Design the palm and still finger of a small robot arm's gripper.

- Axes start at the centre of the roll disc's front face: x forward, y left, z up.
- The disc is Ø19.95, with four M3 threads on Ø14 at 45° and a centre screw head Ø4.5 x 1.3.
- A servo sits in the palm: 24.7 wide, 32 over its screw faces and 35 over its raised middle, shaft along y at x 23.4, z 20.2, tail down to z -14.9. Its case takes two 2 mm tapping screws a side, 20.5 apart about x 23.4, at z -8.8 on the left and z -12.6 on the right. Its flat lead, 4.3 x 1.4, comes along the palm's right side. It swings the other jaw, whose tip comes down to x 103, z -8.
- That jaw presses down with 39 N at x 98. Payload: 500 g.
- The roll ends at -157° and 163° on a fixed lug at radius 18.5 to 23, 24° to 40° from left toward top, reaching x 4.5.
- A camera bracket takes two M3 screws on the left, 8.1 apart.
- The arm has no torque to spare, so every gram counts.
- 5,000 a year, no moulds, spares made by customers.

Mass and bending set this piece. The other jaw's 39 N bends the finger with 39 x (98 - 37.8) = 2,350 N mm where it leaves the palm. It is 19.5 mm deep there and tapers toward the tip.

It is printed in PLA on its back. The layers then run along the finger, and the servo's pocket opens upward. Beyond x 43.5 the finger's back rises from the bed at only 20°, so it needs support there. Palm and finger are hollow under a skin of about 1.2 mm, with cross ribs every 9.3 mm. The back plate is hollow round its boss too.

The gripping face rises in steps to z -8 at the end, so the tips meet first and small objects can be picked up.

The pocket holds the servo with 0.1 mm of play a side. A recessed boss centres the palm on the disc, with four screws from inside, and a lug beside it ends the roll. Two M3 nut pockets for the camera open into the servo's pocket, so the servo keeps the nuts in.

The model, in CadQuery:

```python
"""Fixed jaw."""

import math
import cadquery as cq

AXIS_5 = (61.1, 0, 0)  # in the wrist
AXIS_6 = (23.4, 0, 20.2)  # in the hand
TRAVEL = ((-110, 110), (-10, 195), (-180, 14), (-99, 95), (-157, 163))
SERVO_NOSE, SERVO_TAIL, SERVO_HALF = 10.11, 35.11, 12.36
SERVO_STEP = 16
SERVO_CROWN = 17.5
FRONT_CROWN, BACK_CROWN = (11, 34, 7), (20.5, 30.2, 9)  # from x, to x, half width
FRONT_LUG = 29
BACK_LUG = 32.75
LUG_Y = 10.25
HORN_D = 19.95
CENTRE_HEAD_D, CENTRE_HEAD_H = 4.5, 1.3  # the head of the disc's centre screw
HORN_PCD = 14
HORN_HOLES = [(HORN_PCD / 2 * math.cos(math.radians(a)), HORN_PCD / 2 * math.sin(math.radians(a))) for a in (45, 135, 225, 315)]
FIT = 0.1  # each side of a servo in its pocket
SLIDE = 0.15  # all round the disc in the boss's recess
LEAD_IN = 0.6
M3_CLEAR, M3_BORE, M3_FLOOR = 3.2, 6.1, 3.6  # the floors under the screws' heads
HEAD_SLOT, HEAD_DEEP = CENTRE_HEAD_D + 0.4, CENTRE_HEAD_H + 0.3
TAP_CLEAR = 2.2
TAP_BORE = 4.2
TAP_FLOOR = 1.9
LINK_R = 12
CLIP_HALF = 6.3
CLIP_H = 3.9
CLIP_WAY, CLIP_WAY_H, CLIP_GAP, CLIP_EDGE = 3.6, 2.3, 1, 0.5
DOT_D = 1.5
SKIN = 1.2
INFILL = 0.15
CELL_PITCH = 6
CELL_RIB = INFILL * CELL_PITCH
WRIST_FRONT = 62.4
STOP_RADII, STOP_GAP, WRIST_STOP = (18.5, 23), 0.5, (24, 40)
HAND_STOP = (WRIST_STOP[1] - TRAVEL[4][0], WRIST_STOP[0] + 360 - TRAVEL[4][1])
PALM_BACK, PALM_FRONT, PALM_HALF, PALM_TOP, PALM_BOTTOM, PALM_CORNER = 5, 37.8, 24, 29.5, -35, 11
JAW_SECTION = ((PALM_HALF, -13), (15.5, -27), (15.5, PALM_BOTTOM))
PALM_RIM, PALM_NOTCH, PALM_CHEEK = -6, 8.2, ((11, 13.5), (PALM_FRONT, 1))
PALM_EDGE, PALM_BOSS_D, PILOT_DEEP, PALM_CLIP_Z = 2.8, 23, 1, 3
PALM_BOSS_EDGE = 0.5  # the boss's rim is bevelled, and turns clear of the roll servo's case
PALM_PLATE = AXIS_6[0] - SERVO_HALF - FIT
PALM_BEVEL, CHEEK_EDGE, GUSSET_HALF = ((28.5, PALM_HALF), (PALM_FRONT, 20.5)), 1.5, 4
CAMERA_HOLES, PUSH_HOLE_D = (-4.5, 3.6), 10
NUT_AF, NUT_DEEP = 5.7, 2.6  # pockets for ISO 4032 M3 nuts
FINGER = [(PALM_FRONT - 2, 15.4, PALM_BOTTOM), (43.5, 13, PALM_BOTTOM), (102.5, 4.6, -13), (104.3, 3.9, -11.8), (105, 2.9, -10.6)]  # x, half width, back
FINGER_STEPS = [(44, -15.5), (65, -14), (85, -12), (95, -10), (FINGER[-1][0], -8)]  # each pad ends at x, at height z
FINGER_DOT_PITCH = 9.3
PAD_DOT_FIRST, PAD_DOT_PITCH = 40.5, 10.5
DOT_DEEP = 0.6  # in the finger's back and pads
FINGER_ROOFS = [(4, -16.8), (7, -15.6), (8, -13.6)]  # the hollow's roof, up to each of these ribs
FINGER_EDGE = 2.5
ALONG_Y = (0, 1, 0)


def block(x0, x1, y0, y1, z0, z1):
    return cq.Workplane("XY").box(x1 - x0, y1 - y0, z1 - z0, centered=False).translate((x0, y0, z0))


def both_sides(half):
    """A whole outline from the points of its left half."""
    return [*half, *((x, -y) for x, y in reversed(half))]


def outline(points, x, corners):
    """A polygon (y, z) across the link at x; corners gives a radius for each point named."""
    face = cq.Face.makeFromWires(cq.Wire.makePolygon([cq.Vector(*p, 0) for p in points], close=True))
    for point, radius in corners.items():
        corner = min(face.Vertices(), key=lambda v: math.dist(v.toTuple()[:2], point))
        face = face.fillet2D(radius, [corner])
    return face.outerWire().moved(cq.Location(cq.Plane.named("YZ", (x, 0, 0))))


def teardrop(d, tip, plane):
    """A lying hole's section, with its point toward the top of the print."""
    def at(angle, r=d / 2):
        return r * math.cos(math.radians(angle)), r * math.sin(math.radians(angle))

    return (
        plane.moveTo(*at(tip + 45))
        .threePointArc(at(tip + 180), at(tip - 45))
        .lineTo(*at(tip, d / 2 * math.sqrt(2)))
        .close()
    )


def seat(origin, x, z):
    return cq.Location(cq.Plane(origin=origin, xDir=x, normal=z))


SERVO_SEAT = seat(AXIS_6, (0, 0, -1), (0, 1, 0))


def servo_room(mouth):
    """The pocket for a servo that goes in tail first, with a lead-in where its mouth lies."""
    half, thick = SERVO_HALF + FIT, SERVO_STEP + FIT
    lead_in = (
        cq.Workplane("YZ", origin=(mouth - LEAD_IN, 0, 0))
        .rect(2 * (half + 2 * LEAD_IN), 2 * (thick + 2 * LEAD_IN))
        .workplane(offset=2 * LEAD_IN)
        .rect(2 * half, 2 * thick)
        .loft()
    )
    return (
        block(-SERVO_NOSE - 5, SERVO_TAIL + FIT, -half, half, -thick, thick)
        .union(block(0, FRONT_CROWN[1] + 0.3, -FRONT_CROWN[2] - 0.3, FRONT_CROWN[2] + 0.3, 0, SERVO_CROWN + 0.3))
        .union(block(0, BACK_CROWN[1] + 0.2, -BACK_CROWN[2] - 0.2, BACK_CROWN[2] + 0.2, -SERVO_CROWN - 0.2, 0))
        .union(lead_in)
    )


def lug_bore(x, y, way, reach):
    """Hole and counterbore for a tapping screw that goes into a servo's case."""
    face = cq.Workplane(cq.Plane(origin=(x, y, way * SERVO_STEP), xDir=(1, 0, 0), normal=(0, 0, way)))
    clear = face.circle(TAP_CLEAR / 2).extrude(TAP_FLOOR + FIT)
    return clear.union(teardrop(TAP_BORE, 180, face.workplane(offset=TAP_FLOOR + FIT)).extrude(reach - SERVO_STEP))


def clip(length, root):
    """Two hooks with blunt ends that hold a flat lead against a face at z = 0; the lead runs along x."""
    hook = [(CLIP_WAY, -root), (CLIP_HALF, -root), (CLIP_HALF, CLIP_H), (CLIP_GAP, CLIP_H), (CLIP_GAP, CLIP_WAY_H), (CLIP_WAY, CLIP_WAY_H)]
    one = (
        cq.Workplane("YZ")
        .polyline(hook)
        .close()
        .extrude(length / 2, both=True)
        .edges("|X")
        .edges(">(0,1,1)")
        .fillet(1.5)
        .faces("|X")
        .edges()
        .filter(lambda e: e.Center().z > -root + 0.01)
        .chamfer(CLIP_EDGE)
    )
    return one.union(one.mirror("XZ"))


def roll_lug(x0, x1, angles):
    """A lug of the roll's stop, about the x axis; its flanks are radial, so that two lugs meet face to face."""
    inner, outer = STOP_RADII
    return (
        cq.Workplane("XY")
        .polyline([(x0, inner), (x1, inner), (x1, outer), (x0, outer)])
        .close()
        .revolve(angles[1] - angles[0], (0, 0), (1, 0))
        .rotate((0, 0, 0), (1, 0, 0), angles[0])
    )


PALM_CLIP_L = PALM_PLATE - PALM_BACK
PALM_CLIP_SEAT = seat((PALM_BACK + PALM_CLIP_L / 2, -PALM_HALF, PALM_CLIP_Z), (1, 0, 0), (0, -1, 0))


def palm_section(x):
    half = [(PALM_HALF, PALM_TOP), *JAW_SECTION]
    section = [*((-y, z) for y, z in half), *reversed(half)]
    corners = {p: {PALM_TOP: PALM_CORNER, PALM_BOTTOM: 3.5}.get(p[1], 6) for p in section}
    return cq.Workplane("YZ", origin=(x, 0, 0)).add(outline(section, x, corners)).toPending()


def palm():
    """The palm: a back plate on the roll disc, and an open-topped pocket for the servo that swings the other jaw."""
    plate = PALM_PLATE
    hand = (
        palm_section(PALM_BACK)
        .extrude(PALM_FRONT - PALM_BACK)
        .faces("<X")
        .edges()
        .fillet(PALM_EDGE)
        .faces(">X")
        .edges()
        .chamfer(1.5)
    )

    # Above the rim stand only the back plate, with its round edge, and the left cheek, with a bevel along its top.
    def cheek(x, z):
        points = [(SERVO_STEP, PALM_RIM), (PALM_HALF + 1, PALM_RIM), (PALM_HALF + 1, z - CHEEK_EDGE - 1), (PALM_HALF - CHEEK_EDGE, z), (SERVO_STEP, z)]
        return cq.Wire.makePolygon([cq.Vector(x, *p) for p in points], close=True)

    left = cq.Solid.makeLoft([cheek(x, z) for x, z in ((PALM_BACK, PALM_CHEEK[0][1]), *PALM_CHEEK)], True)
    back = palm_section(0).extrude(plate).faces(">X").edges().fillet(PALM_EDGE)
    hand = hand.cut(block(plate - PALM_EDGE, 50, -30, 30, PALM_RIM, 40).cut(left).cut(back))

    # Both sides are bevelled toward the front.
    for way in (1, -1):
        bevel = [(x, way * y) for x, y in (*PALM_BEVEL, (PALM_FRONT, PALM_HALF))]
        hand = hand.cut(cq.Workplane("XY").polyline(bevel).close().extrude(40, both=True))
    hand = hand.cut(block(plate, 50, -PALM_NOTCH, PALM_NOTCH, -PALM_NOTCH, 0))  # the driver's way to the roll screws

    for mouth, room in (
        (-SERVO_NOSE, block(plate, 50, -30, 30, -40, PALM_CHEEK[0][1])),
        (AXIS_6[2] - PALM_RIM, block(plate, 50, -30, SERVO_STEP, -40, PALM_RIM)),
    ):
        hand = hand.cut(room.intersect(cq.Workplane(obj=servo_room(mouth).val().moved(SERVO_SEAT))))
    for way, x in ((1, FRONT_LUG), (-1, BACK_LUG)):
        for y in (-LUG_Y, LUG_Y):
            hand = hand.cut(cq.Workplane(obj=lug_bore(x, y, way, 30).val().moved(SERVO_SEAT)))
    # a rod through this hole pushes the servo out
    hand = hand.cut(cq.Workplane("XY", origin=(AXIS_6[0], 0, PALM_BOTTOM)).circle(PUSH_HOLE_D / 2).extrude(-PALM_BOTTOM))

    # A boss on a gusset centres the hand on its horn; a lug beside it ends the roll.
    hand = hand.union(roll_lug(WRIST_FRONT - AXIS_5[0] + STOP_GAP, PALM_BACK + PALM_EDGE, HAND_STOP))
    gusset = [(0, 1 - PALM_BOSS_D / 2), (PALM_BACK, 1 - PALM_BOSS_D / 2), (PALM_BACK, -PALM_BOSS_D / 2 - PALM_BACK), (0, -PALM_BOSS_D / 2)]
    hand = hand.union(cq.Workplane("XZ").polyline(gusset).close().extrude(GUSSET_HALF, both=True))
    recess = HORN_D / 2 + SLIDE
    boss = [
        (HEAD_DEEP, 0),
        (HEAD_DEEP, HEAD_SLOT / 2),
        (0, HEAD_SLOT / 2),
        (0, recess),
        (0.4 - PILOT_DEEP, recess),
        (-PILOT_DEEP, recess + 0.4),
        (-PILOT_DEEP, PALM_BOSS_D / 2 - PALM_BOSS_EDGE),
        (PALM_BOSS_EDGE - PILOT_DEEP, PALM_BOSS_D / 2),
        (PALM_BACK, PALM_BOSS_D / 2),
        (PALM_BACK, 0),
    ]
    hand = hand.union(cq.Workplane("XY").polyline(boss).close().revolve(360, (0, 0), (1, 0)))
    for y, z in HORN_HOLES:
        face = cq.Workplane(cq.Plane(origin=(0, y, z), xDir=(0, 0, 1), normal=(1, 0, 0)))
        hand = hand.cut(face.circle(M3_CLEAR / 2).extrude(M3_FLOOR))
        hand = hand.cut(teardrop(M3_BORE, 0, face.workplane(offset=M3_FLOOR)).extrude(plate))
    return hand.union(cq.Workplane(obj=clip(PALM_CLIP_L, PALM_EDGE + 1).val().moved(PALM_CLIP_SEAT)))


def stepped(start, steps):
    """A finger's gripping face, from its root to its tip."""
    starts = [start, *(x for x, z in steps[:-1])]
    return [p for x0, (x1, z) in zip(starts, steps) for p in ((x0, z), (x1, z))]


def finger(rows, face):
    """A tapered finger through rows (x, half width, z of its back), with a rounded back and a stepped gripping face."""
    beyond = face[-1][1] + 1
    sections = [
        outline([(-half, beyond), (-half, z), (half, z), (half, beyond)], x, {(half, z): FINGER_EDGE, (-half, z): FINGER_EDGE})
        for x, half, z in rows
    ]
    above = [*face, (face[-1][0], beyond + 1), (face[0][0], beyond + 1)]
    return cq.Workplane(obj=cq.Solid.makeLoft(sections, True)).cut(
        cq.Workplane("XZ").polyline(above).close().extrude(20, both=True)
    )


knee, tip = FINGER[1:3]
slope = (tip[2] - knee[2]) / (tip[0] - knee[0])


def back(x):
    return PALM_BOTTOM + slope * max(x - knee[0], 0)


rear, root, end = (PALM_BACK + PALM_EDGE + k * FINGER_DOT_PITCH for k in (0, 3, FINGER_ROOFS[-1][0]))
roof = stepped(rear, [(rear + k * FINGER_DOT_PITCH, z) for k, z in FINGER_ROOFS])
rows = [(root, *FINGER[0][1:]), knee, (end, knee[1] + (tip[1] - knee[1]) * (end - knee[0]) / (tip[0] - knee[0]), back(end))]
core = (
    palm_section(rear)
    .offset2D(-SKIN, "intersection")
    .extrude(root - rear)
    .union(finger([(x, half - SKIN - 0.1, z + SKIN + 0.1) for x, half, z in rows], [(root, 0), (end, 0)]))
    .cut(cq.Workplane("XZ").polyline([*roof, (end, 40), (rear, 40)]).close().extrude(30, both=True))
)
# Whole ribs tie the hollow's skins together and carry its roof.
rib = INFILL * FINGER_DOT_PITCH
for k in range(1, FINGER_ROOFS[-1][0]):
    x = rear + k * FINGER_DOT_PITCH
    core = core.cut(block(x - rib / 2, x + rib / 2, -50, 50, -100, 100))
core = core.cut(cq.Workplane("XY", origin=(AXIS_6[0], 0, 0)).circle(PUSH_HOLE_D / 2 + CELL_RIB).extrude(40, both=True))

jaw = palm().union(finger(FINGER, stepped(FINGER[0][0], FINGER_STEPS)))

# Palm and finger are hollow under the servo, and the back plate round its boss.
jaw = jaw.cut(core)
upper = both_sides([(LINK_R - 1, LINK_R), (PALM_RIM, LINK_R), (PALM_RIM, PALM_HALF - 2), (PALM_TOP - 9.5, PALM_HALF - 2), (PALM_TOP - 2.1, PALM_HALF - 8.5)])
jaw = jaw.cut(
    cq.Workplane("YZ", origin=(PALM_BACK + SKIN, 0, 0))
    .polyline([(y, z) for z, y in upper])
    .close()
    .extrude(PALM_PLATE - PALM_BACK - 2 * SKIN)
)

# A camera's bracket is screwed through the cheek into two nuts, which the palm's servo keeps in their pockets; they come with the camera.
(x0, z0), (x1, z1) = PALM_CHEEK
for z in CAMERA_HOLES:
    wall = cq.Plane(origin=(AXIS_6[0], SERVO_CROWN + 0.3, z), xDir=(x1 - x0, 0, z1 - z0), normal=(0, -1, 0))
    jaw = jaw.cut(cq.Workplane(wall).circle(M3_CLEAR / 2).extrude(-PALM_HALF))
    jaw = jaw.cut(cq.Workplane(wall).polygon(6, NUT_AF / math.cos(math.pi / 6)).extrude(-NUT_DEEP))

# Rows of small holes in the finger's sides, back and pads.
for x in (PAD_DOT_FIRST + PAD_DOT_PITCH * k for k in range(5)):
    pad = next(z for stop, z in FINGER_STEPS if x < stop)
    jaw = jaw.cut(cq.Workplane("XY", origin=(x, 0, pad)).circle(DOT_D / 2).extrude(-DOT_DEEP))
for x in (50.5 + FINGER_DOT_PITCH * k for k in range(5)):
    jaw = jaw.cut(teardrop(DOT_D, 90, cq.Workplane("XZ", origin=(x, 0, back(x) + 5.5))).extrude(20, both=True))
for x in (39 + FINGER_DOT_PITCH * k for k in range(7)):
    spot = cq.Plane(origin=(x, 0, back(x)), xDir=ALONG_Y, normal=(slope * (x > knee[0]), 0, -1))
    jaw = jaw.cut(cq.Workplane(spot).circle(DOT_D / 2).extrude(-DOT_DEEP))

result = jaw
```
